- Job: close the top of a pallet shuttle's chassis against dust and splinters, and open for service.
- Datum: middle of the shuttle; heights from the two ledges that carry the lid.
- Ledges: from 317 to 405 mm each way along y, out to x ±344. M3 threads at x ±44 and ±338, y ±398.
- Pallet bars rise beside it, inner edges at x ±346.
- An upright skirt rises 35 mm past each end, inner face at y ±412.5. Its top edge is 4 mm below the ledge surface when down; its lower edge is 12 mm below when up. The seam must stay covered.
- Pallets rest as low as 5 mm above the ledge surface.
- Cables reach to 2 mm below it; beyond x ±336, between the ledges, the first 35 mm below it are free.
- No load but its own weight and a hand.
- 200 a year.

The lid spans 634 mm between ledges with only 5 mm of height above them, so its stiffness has to hang below the sheet. It is 2 mm DC01, laser-cut, folded and powder coated, 688 x 822 mm.

Along each long side a rib is folded down 14 mm. The ribs are 624 mm long and stop 5 mm short of the ledges. They lie in the free strips outside the cables.

Each end has a 9 mm lip. It reaches 3 mm below the lowered skirt's top edge, and the raised skirt still covers it, so the seam never opens. The lip stands 1.5 mm from the skirt, and the long sides 2 mm from the bars.

Eight countersunk M3 holes keep the heads flush, so a pallet board can't catch one. The countersinks are 1.7 mm deep and stay within the sheet. Open reliefs separate the ribs from the flat ends that lie on the ledges.

A hand meets the cut edges when the lid comes off, and left sharp from the laser they could cut it. So they are broken by 0.3 mm all round, on both faces of the sheet, before the lid is coated.

The part in build123d (millimetres):

```python
"""Lid. The surface of the ledges lies at z = 150."""

from build123d import *

SHEET = 2
BEND_R = 2
EDGE_BREAK = 0.3  # cut edges that a hand meets
CLEAR = {3: 3.4, 4: 4.5, 5: 5.5, 6: 6.6, 8: 9, 10: 11, 14: 16}
SUNK_HEAD = 2.24  # ISO 10642, in diameters
LID_X, LID_Y, LID_Z, LID_LIP, LID_RIB_Y, LID_RIB = 344, 411, 152, 9, 312, 14  # a skirt rises past each end
LID_SCREW_XS, LID_SCREW_Y = (44, 338), 398


def both(values):
    return [s * v for v in values for s in (-1, 1)]


def facing(origin, normal, across=None):
    """A plane, or with .location a place, whose z is the normal."""
    return Plane(origin, x_dir=across or ((1, 0, 0) if abs(normal[2]) > 0.5 else (0, 0, 1)), z_dir=normal)


def outline(corners, plane=Plane.XY):
    """A closed sketch through (x, y) or (x, y, radius)."""
    with BuildSketch(plane) as sketch:
        Polygon(*[c[:2] for c in corners], align=None)
        for x, y, radius in (c for c in corners if len(c) > 2):
            fillet(sketch.vertices().sort_by_distance((x, y, 0))[0], radius)
    return sketch.sketch


def folded(corners, plane, t=SHEET):
    """The section of a bent strip: one face runs through the corners, the metal lies to its left."""
    points = [Vector(*c) for c in corners]
    ways = [(b - a).normalized() for a, b in zip(points, points[1:])]
    face, back = [], []
    for p, a, b in zip(points, [ways[0], *ways], [*ways, ways[-1]]):
        q = p + Vector(-a.Y - b.Y, a.X + b.X) * (t / (1 + a.dot(b)))
        radii = [()] * 2 if a == b else [(BEND_R + t,), (BEND_R,)][:: 1 if a.cross(b).Z > 0 else -1]
        face.append((p.X, p.Y, *radii[0]))
        back.append((q.X, q.Y, *radii[1]))
    return outline(face + back[::-1], plane)


def block(x0, x1, y0, y1, z0, z1, mode=Mode.ADD):
    with Locations(((x0 + x1) / 2, (y0 + y1) / 2, (z0 + z1) / 2)):
        Box(abs(x1 - x0), abs(y1 - y0), abs(z1 - z0), mode=mode)


def drill(spots, normal, d, depth):
    """Holes from points on a face whose outward normal is given."""
    with Locations(*[facing(p, normal).location for p in spots]):
        Cylinder(d / 2, depth, align=(Align.CENTER, Align.CENTER, Align.MAX), mode=Mode.SUBTRACT)


def cone(spots, normal, mouth, d):
    """A 90 degree countersink or lead-in."""
    with Locations(*[facing(p, normal).location for p in spots]):
        Cone(d / 2, mouth / 2, (mouth - d) / 2, align=(Align.CENTER, Align.CENTER, Align.MAX), mode=Mode.SUBTRACT)


def countersink(spots, normal, d, depth):
    drill(spots, normal, CLEAR[d], depth)
    cone(spots, normal, SUNK_HEAD * d, CLEAR[d])


def brush(cover):
    """Breaks the cut edges round both faces of a folded sheet."""
    is_skin = lambda face: not any(cover.is_inside(p - face.normal_at(p) * (SHEET + EDGE_BREAK), 1e-3) for p in (edge @ 0.5 for edge in face.edges()))
    rims = [edge for face in cover.faces().filter_by(is_skin) for edge in face.edges()]
    chamfer([edge for edge in rims if rims.count(edge) == 1], EDGE_BREAK)


UP = (0, 0, 1)
LID_SCREWS = [(x, y) for y in both([LID_SCREW_Y]) for x in both(LID_SCREW_XS)]

relief = LID_X - BEND_R - SHEET - 2
with BuildPart() as lid:
    extrude(folded([(LID_Y, LID_Z - LID_LIP), (LID_Y, LID_Z), (-LID_Y, LID_Z), (-LID_Y, LID_Z - LID_LIP)], Plane.YZ), LID_X, both=True)
    for side in (-1, 1):
        block(side * relief, side * LID_X, -LID_RIB_Y - 3, LID_RIB_Y + 3, 0, LID_Z, Mode.SUBTRACT)
    # The ribs that stiffen the lid beside the bars
    extrude(folded([(LID_X, LID_Z - LID_RIB), (LID_X, LID_Z), (-LID_X, LID_Z), (-LID_X, LID_Z - LID_RIB)], Plane.XZ), LID_RIB_Y, both=True)
    brush(lid.part)
    countersink([(x, y, LID_Z) for x, y in LID_SCREWS], UP, 3, SHEET)

result = lid.part
```
